- Half of the shell round a robot's waist; front and back are wanted alike.
- Datum: the roll axis, which runs fore and aft, and the body's centre.
- It sits on a plate whose outer face is 76 mm from the centre, with M3 threads 28 mm to either side of the axis. Screw heads stand up to 6 mm proud, and behind the robot a 6 mm loom lies on the plate.
- It rolls ±20° over the thigh covers (110 mm half width, top 57 mm below the axis, edges rounded by 31 mm) and the pelvis covers (64 mm half depth). The hip bends up to 90°; the thigh covers then run forward under the piece, their tops about 51 mm below the axis.
- Above, the belly's edge, 92 mm radius, turns 90.5 mm over the axis.
- A trim disc, 114 x 2 mm, lies on the face, centred on the axis.
- Two joints inside give off heat.
- 200 a year.

With both halves alike, 200 a year come from one mould. The piece is ABS, 3 mm thick, painted, and draws straight forward with 0.6° of draft.

- A drum of 74 mm radius round the roll axis ends 86 mm from the centre. Inside, that leaves 7 mm over the plate, enough for screw heads or loom.
- The skirt flares to 133 mm half width at a hem 15 mm below the axis. Rolled 20°, its inner corner comes to 128 cos 20° - 15 sin 20° = 115 mm, 58 mm below the axis, so it passes 5 mm outside the thigh cover's 110 mm.
- The bent hip sets the hem's height. Rolled 20°, the hem comes nearest to the thigh cover 100 mm out, where it dips to 15 cos 20° + 100 sin 20° = 48 mm below the axis, and clears the cover's top by 3 mm. Further out the cover's rounding falls away faster than the hem. A hem 35 mm below the axis would dip to 67 mm, some 15 mm into the cover. The price is an open band, 42 mm high, between hem and thigh covers when the robot stands straight.
- Below the hem only the drum's front remains, 66 mm or more from the centre, so it passes the pelvis cover.
- A ring of 90 mm radius, open above, ends about 1.5 mm under the belly.
- Slots about 12 mm high below the ring let heat out.
- Two drafted bosses take the screws, and a recess 1 mm deep seats the disc that hides them. Behind the disc the wall is 2 mm thick.

The part in build123d (millimetres):

```python
"""Waist cover. The front half; turned round, it is the back. The slots under the ring let the joints' heat out.
z counts from the floor, so the roll axis lies at z = 951, along y; the front looks along -y."""

import math
from bisect import bisect
from collections import namedtuple
from itertools import accumulate
from build123d import *

ROLL_Z = 951
WAIST_Z = 1040
TOP_Z = 1680
WALL = 3  # of covers
MOULD_DRAFT = 0.6  # of moulded covers
LEAN = math.tan(math.radians(MOULD_DRAFT))
SEAM = 0.4  # between two covers
UP = (0, 0, 1)
LEFT = (1, 0, 0)
BACK, FRONT = (0, 1, 0), (0, -1, 0)
FAR = 600  # reaches past any piece


def mirrored(half):
    """A whole outline from its half on +x; a point is (x, y) or (x, y, corner radius)."""
    return [*half, *[(-p[0], *p[1:]) for p in half[::-1] if p[0]]]


def outline(points):
    """A face from corners (x, y) or (x, y, corner radius)."""
    edges, ends = [], []
    for before, here, after in zip(points[-1:] + points[:-1], points, points[1:] + points[:1]):
        p = Vector(*here[:2])
        if len(here) < 3 or not here[2]:
            ends.append((p, p))
            continue
        a, b = (Vector(*before[:2]) - p).normalized(), (Vector(*after[:2]) - p).normalized()
        half = math.acos(a.dot(b)) / 2
        ends.append((p + a * here[2] / math.tan(half), p + b * here[2] / math.tan(half)))
        edges.append(Edge.make_three_point_arc(ends[-1][0], p + (a + b).normalized() * (here[2] / math.sin(half) - here[2]), ends[-1][1]))
    edges += [Edge.make_line(a[1], b[0]) for a, b in zip(ends, ends[1:] + ends[:1]) if (a[1] - b[0]).length > 1e-6]
    face = Face(Wire.combine(edges)[0])
    return face if face.normal_at().Z > 0 else -face


def oblong(x0, x1, y0, y1, radius=0):
    return outline([(x0, y0, radius), (x1, y0, radius), (x1, y1, radius), (x0, y1, radius)])


def prism(face, axis, start, end):
    """A face pulled along an axis. Its x and y are: along "x", y and z; along "y", x and z; along "z", x and y."""
    plane, way = {"x": (Plane.YZ.offset(start), LEFT), "y": (Plane.XZ.offset(-start), BACK), "z": (Plane.XY.offset(start), UP)}[axis]
    return Solid.extrude(plane * face, Vector(way) * (end - start))


def block(x0, x1, y0, y1, z0, z1):
    return prism(oblong(x0, x1, y0, y1), "z", z0, z1)


def rod(diameter, at, along, length):
    return Solid.make_cylinder(diameter / 2, length, Plane(at, z_dir=along))


Thread = namedtuple("Thread", "pitch clear head key")
METRIC = {2: Thread(0.4, 2.4, 3.8, 1.5), 2.5: Thread(0.45, 2.9, 4.5, 2), 3: Thread(0.5, 3.4, 5.5, 2.5), 4: Thread(0.7, 4.5, 7, 3),
          5: Thread(0.8, 5.5, 8.5, 4), 6: Thread(1, 6.6, 10, 5), 8: Thread(1.25, 9, 13, 6), 10: Thread(1.5, 11, 16, 8), 12: Thread(1.75, 13.5, 18, 10)}


def even(rows, step):
    """Rows at even steps, on curves that pass through the given ones and never overshoot them."""
    runs = [math.hypot(b[0] - a[0], max(abs(v - u) for u, v in zip(a[1:], b[1:]))) for a, b in zip(rows, rows[1:])]
    rates = [[(v - u) / h for u, v in zip(a, b)] for a, b, h in zip(rows, rows[1:], runs)]
    slopes = [rates[0], *([2 * p * q / (p + q) if p * q > 0 else 0 for p, q in zip(a, b)] for a, b in zip(rates, rates[1:])), rates[-1]]
    out, count = [], max(round(sum(runs) / step), 5)
    for i in range(count + 1):
        s, k = i * sum(runs) / count, 0
        while k < len(runs) - 1 and s > runs[k]:
            s, k = s - runs[k], k + 1
        t, h = s / runs[k], runs[k]
        out.append([(1 + 2 * t) * (1 - t) ** 2 * a + t * (1 - t) ** 2 * h * p + t * t * (3 - 2 * t) * b + t * t * (t - 1) * h * q
                    for a, b, p, q in zip(rows[k], rows[k + 1], slopes[k], slopes[k + 1])])
    return out


def thinned(rows, wall, signs):
    """The rows of the room inside a wall; signs says which way each size moves."""
    out = []
    for k, row in enumerate(rows):
        a, b = rows[max(k - 1, 0)], rows[min(k + 1, len(rows) - 1)]
        out.append([row[0], *(v + sign * wall * min(math.hypot(1, (q - p) / (b[0] - a[0])), 3.5) for v, p, q, sign in zip(row[1:], a[1:], b[1:], signs))])
    return out


def oval(x, y0, y1, half, n):
    """The outline across x: y0 to y1 wide and twice half high; n is 2 for an ellipse."""
    y, wide, edges = (y0 + y1) / 2, (y1 - y0) / 2, []
    for high in (half, -half):
        turns = [k * math.pi / 200 for k in range(201)]
        fine = [Vector(x, y + wide * math.copysign(abs(math.cos(t)) ** (2 / n), math.cos(t)), high * abs(math.sin(t)) ** (2 / n) if 0 < t < 3.14 else 0) for t in turns]
        run = [0, *accumulate((b - a).length for a, b in zip(fine, fine[1:]))]
        spots = [(bisect(run, s := run[-1] * k / 10) - 1, s) for k in range(1, 10)]
        points = [fine[0], *(fine[i] + (fine[i + 1] - fine[i]) * ((s - run[i]) / (run[i + 1] - run[i])) for i, s in spots), fine[-1]]
        ways = [Vector(0, 0, math.copysign(run[-1] / 10, way * high)) for way in (1, -1)]
        edges.append(Edge.make_spline(points, ways, parameters=list(range(11)), scale=False))
    return Wire(edges)


def limb(rows, wall=0, step=9):
    """A smooth solid along x through rows (x, y0, y1, half height, n); with wall, the room inside it."""
    rows = even(rows, step)
    return Solid.make_loft([oval(*row) for row in (thinned(rows, wall, (1, -1, -1, 0)) if wall else rows)])


BOSS, BOSS_FLOOR = 10, 2.5  # of covers, for M3 screws


def tapered(face, plane, length):
    """A prism on a plane that narrows by the mould's draft."""
    return plane.location * Solid.extrude_taper(face.face(), (0, 0, length), MOULD_DRAFT)


def boss(d, at, way, length):
    """With draft; d is at its tip."""
    return Solid.make_cone(d / 2, d / 2 + length * LEAN, length, Plane(at, z_dir=way))


def screw_wells(fixings, shape=boss):
    return [shape(6.4, seat, way, 150) for seat, (_, way) in zip(head_seats(fixings), fixings)]


def hollowed(skin, room, fixings=(), solid=(), shape=rod):
    """A cover: its skin less its room. At each fixing (a point on the frame, and the way out) a boss reaches in, with a deep seat for the screw."""
    kept = [shape(BOSS, at, way, 150) for at, way in fixings] + list(solid)
    shell = skin - (room.cut(*kept) if kept else room)
    for (at, way), well in zip(fixings, screw_wells(fixings, shape)):
        shell -= well + rod(METRIC[3].clear, Vector(at) - Vector(way), way, BOSS_FLOOR + 2)
    return shell


def head_seats(fixings):
    return [tuple(Vector(at) + Vector(way) * BOSS_FLOOR) for at, way in fixings]


def cut_from(shell, within=(), without=()):
    """One cover out of a shell."""
    with BuildPart() as cover:
        add(shell)
        for region in within:
            add(region, mode=Mode.INTERSECT)
        for region in without:
            add(region, mode=Mode.SUBTRACT)
    return cover.part


def half_space(axis, side, start=SEAM / 2):
    limits = [-FAR, FAR, -FAR, FAR, 0, 2 * TOP_Z]
    limits["xyz".index(axis) * 2 + (side < 0)] = side * start
    return block(*limits)


def about_y(profile):
    """A solid from a profile of (radius, y) or (radius, y, corner radius)."""
    return Solid.revolve(outline(profile), 360, Axis.Y)


CHEEK_T = 15
LEG_R = 64
YOKE_Y = 61  # the yoke plates' inner faces
DRUM_SCREWS = (-28, 28)
DRUM_R, DRUM_Y, BADGE_R, WAIST_R, SKIRT_HEM = 74, 86, 57, 90, 936  # rolled 20 degrees, the hem still passes over the bent thighs


def slab(low, high):
    """Between two heights that draw together from the waist cover's seam to its front."""
    return prism(outline([(1, low - LEAN), (1, high + LEAN), (-100, high - 100 * LEAN), (-100, low + 100 * LEAN)]), "x", -FAR, FAR)


def waist_body(inset):
    """The front half of a flared skirt, a drum about the roll axis, and the ring under the belly."""
    i, ring_z = inset, WAIST_Z - 20
    skirt = Plane((0, 0, 0), x_dir=UP, z_dir=FRONT) * limb([(SKIRT_HEM - i, i - 133, 133 - i, 79 - i, 2.5), (ring_z + 4, i - 85, 85 - i, 76 - i, 2.1)], step=30)
    bib = tapered(outline(mirrored([(DRUM_R - 1 - i, ROLL_Z + 8), (44 - i, WAIST_Z + 1 + i)])), Plane.XZ, DRUM_Y - i) & rod(2 * (WAIST_R + 8 - i), (0, 0, 0), UP, TOP_Z)
    top = rod(2 * (WAIST_R - i), (0, 0, 0), UP, TOP_Z) & slab(ring_z + i, WAIST_Z + 1 + i) & half_space("y", 1, i - DRUM_Y)
    drum = about_y([(0, i - DRUM_Y), (DRUM_R - i - DRUM_Y * LEAN, i - DRUM_Y, 4 - i), (DRUM_R - i, 0), (0, 0)])
    return (skirt & slab(SKIRT_HEM - i, TOP_Z)).fuse(Pos(0, 0, ROLL_Z) * drum, bib, top) & slab(0, WAIST_Z + i) & half_space("y", -1, 0)


def badge_recess():
    return rod(2 * BADGE_R + 1, (0, 1 - DRUM_Y, ROLL_Z), FRONT, 5)


def drum_fixings(side):
    return [((x, side * (YOKE_Y + CHEEK_T), ROLL_Z), (0, side, 0)) for x in DRUM_SCREWS]


shell = hollowed(waist_body(0), waist_body(WALL), drum_fixings(-1), shape=boss)
vent = outline([(0, WAIST_Z - 33.6), (0, WAIST_Z - 21), (-52, WAIST_Z - 21.6, 2), (-52, WAIST_Z - 33, 2)])

result = cut_from(shell, [half_space("y", -1)], [prism(vent, "x", -FAR, FAR), badge_recess(), slab(0, SKIRT_HEM) & half_space("y", 1, -LEG_R - 2)])
```
